Carries the rotor of a 100 W servo motor and drives the customer's pulley. Stations run from the mounting face, positive toward the output end.

- Output: 8 h6 to +25, key 3 x 3 x 14 open at the tip, M3 thread with 6 mm of full depth.
- Front bearing: bore 8, +1 to −6, inner ring 12.5 across; a snap ring for 8 mm shafts sits against its outer face.
- Rotor core: bore 9, −9 to −39, pressed on from behind.
- Rear bearing: bore 6, −49.2 to −54.2, inner ring 8.9 across.
- Encoder hub: bore 5.5 from −54.2, 5.1 deep, clamped on the bearing's ring by an M2.5 screw.
- Loads: 78 N radial at +20, 54 N axial, 1.11 N m peak, 6000 rpm.
- 100,000 a year.

Every diameter grows toward one collar, so the core and rear parts go on from behind and the front bearing from the tip. The collar is 10.5 mm across, between −6 and −9. It stops both bearing and core, and stays below the inner ring's 12.5 mm.

C45 bar is turned, the keyway milled and the journals ground between centres. The bearing journals are 0.003 mm over their bores and the core seat 0.015 mm over. Undercuts 1 mm wide let the wheel run out at the shoulders of these three pressed seats.

The worst section is the 7.7 mm undercut at the front bearing's shoulder. The rear bearing's 35.7 N acts there at 46.7 mm: 1670 N mm / 44.8 mm³ = 37 MPa in bending, which reverses at every turn. Peak torque adds 1110 N mm / 89.6 mm³ = 12 MPa of shear, which makes √(37² + 3 × 12.4²) = 43 MPa together. Tripled for the undercut's sharp corners, that is 129 MPa, about half of the 250 MPa or so that C45 endures in reversed bending.

An 8 mm neck gives the rear bearing a 1 mm shoulder. Its journal ends 0.3 mm inside the ring, so the hub clamps the ring and not the step. The M3 hole is 8 mm deep and leaves 0.7 mm under the keyway, or 0.35 mm at its countersink.

The model, in CadQuery:

```python
"""Shaft."""

import cadquery as cq

LEAD_IN = 0.3
FRONT_BEARING = (8, 22, 7)  # 608: bore, outside, width; 35,000 h under the rated loads
Z_FRONT_BEARING = 1  # its outer face
Z_RETAINER = Z_FRONT_BEARING - FRONT_BEARING[2]
SHEET_T, SHEETS = 0.35, 78  # each stack is gauged and made up to length within half a sheet
STACK_L = SHEET_T * SHEETS
Z_STACK = -11.7
Z_STACK_END = Z_STACK - STACK_L
REAR_BEARING = (6, 15, 5)  # 696: bore, outside, width
Z_REAR_BEARING = -49.2  # its front face
Z_HUB = Z_REAR_BEARING - REAR_BEARING[2]
SHAFT_D, SHAFT_OUT, SHAFT_CHAMFER = 8, 25, 0.5
KEY_W = 3
KEY_L = 14
KEYWAY_W, KEYWAY_H = KEY_W - 0.02, 1.8  # P9
END_THREAD, END_SINK_D = 3, 3.7
END_THREAD_L = 8  # 6 of full thread
BEARING_PRESS = 0.003  # k5, which leaves a C3 bearing 0.01 of its clearance
SLIP = 0.008  # off a shaft that a bore slides over
COLLAR_D, CORE_BORE, CORE_PRESS, NECK_D = 10.5, 9, 0.015, 8
SNAP_GROOVE_D = 7.6
SNAP_GROOVE_W = 1.1
UNDERCUT_W, UNDERCUT_H = 1, 0.15  # where the grinding wheel runs out
HUB_BORE, Z_HUB_STEP = 5.5, Z_HUB + 0.3  # the bearing passes over the hub's seat, and the step stays inside its ring
Z_SHAFT_END, HUB_THREAD, HUB_THREAD_L = -58.9, 2.5, 5.5
ROTOR_L = 30
Z_ROTOR = Z_STACK_END + ROTOR_L


def shaft_steps():
    """(diameter, z of its front end) for each step, from the tip back."""
    return [(SHAFT_D - SLIP / 2, SHAFT_OUT), (FRONT_BEARING[0] + BEARING_PRESS, Z_FRONT_BEARING), (COLLAR_D, Z_RETAINER), (CORE_BORE + CORE_PRESS, Z_ROTOR),
            (NECK_D, Z_ROTOR - ROTOR_L), (REAR_BEARING[0] + BEARING_PRESS, Z_REAR_BEARING), (HUB_BORE - SLIP, Z_HUB_STEP)]


def shaft_undercuts():
    """(diameter, z of its back end) of the relief beside each shoulder that a pressed piece stops on."""
    return [(FRONT_BEARING[0] - 2 * UNDERCUT_H, Z_RETAINER), (CORE_BORE - 2 * UNDERCUT_H, Z_ROTOR - UNDERCUT_W), (REAR_BEARING[0] - 2 * UNDERCUT_H, Z_REAR_BEARING - UNDERCUT_W)]


def make_shaft():
    """Origin level with the mounting face, keyway on +x."""
    steps = shaft_steps()
    ends = [z for _, z in steps[1:]] + [Z_SHAFT_END]
    section = [(0, SHAFT_OUT), *(p for (d, z), end in zip(steps, ends) for p in ((d / 2, z), (d / 2, end))), (0, Z_SHAFT_END)]
    shaft = cq.Workplane("XZ").polyline(section).close().revolve(360, (0, 0), (0, 1))
    shaft = shaft.faces(">Z").edges().chamfer(SHAFT_CHAMFER)
    shaft = shaft.faces("<Z").edges().chamfer(LEAD_IN)
    # back end of the rotor's seat, the widest step but the collar
    shaft = shaft.edges("%CIRCLE").edges(cq.selectors.RadiusNthSelector(-2)).edges("<Z").chamfer(LEAD_IN)
    for d, z in shaft_undercuts():
        shaft = shaft.cut(ring(2 * COLLAR_D, d, UNDERCUT_W, z))
    shaft = shaft.cut(ring(COLLAR_D, SNAP_GROOVE_D, SNAP_GROOVE_W, Z_FRONT_BEARING))
    shaft = shaft.faces(">Z").workplane(origin=(0, 0, SHAFT_OUT)).cskHole(END_THREAD, END_SINK_D, 60, END_THREAD_L)
    shaft = shaft.faces("<Z").workplane(origin=(0, 0, Z_SHAFT_END)).cskHole(HUB_THREAD, HUB_THREAD + 2 * LEAD_IN, 60, HUB_THREAD_L)
    keyway = (
        cq.Workplane("YZ", origin=(SHAFT_D / 2 - KEYWAY_H, 0, SHAFT_OUT))
        .slot2D(2 * KEY_L, KEYWAY_W, 90)
        .extrude(KEY_W)
    )
    return shaft.cut(keyway)


def ring(outside, bore, height, z):
    return cq.Workplane("XY", origin=(0, 0, z)).circle(outside / 2).circle(bore / 2).extrude(height)


result = make_shaft()
```
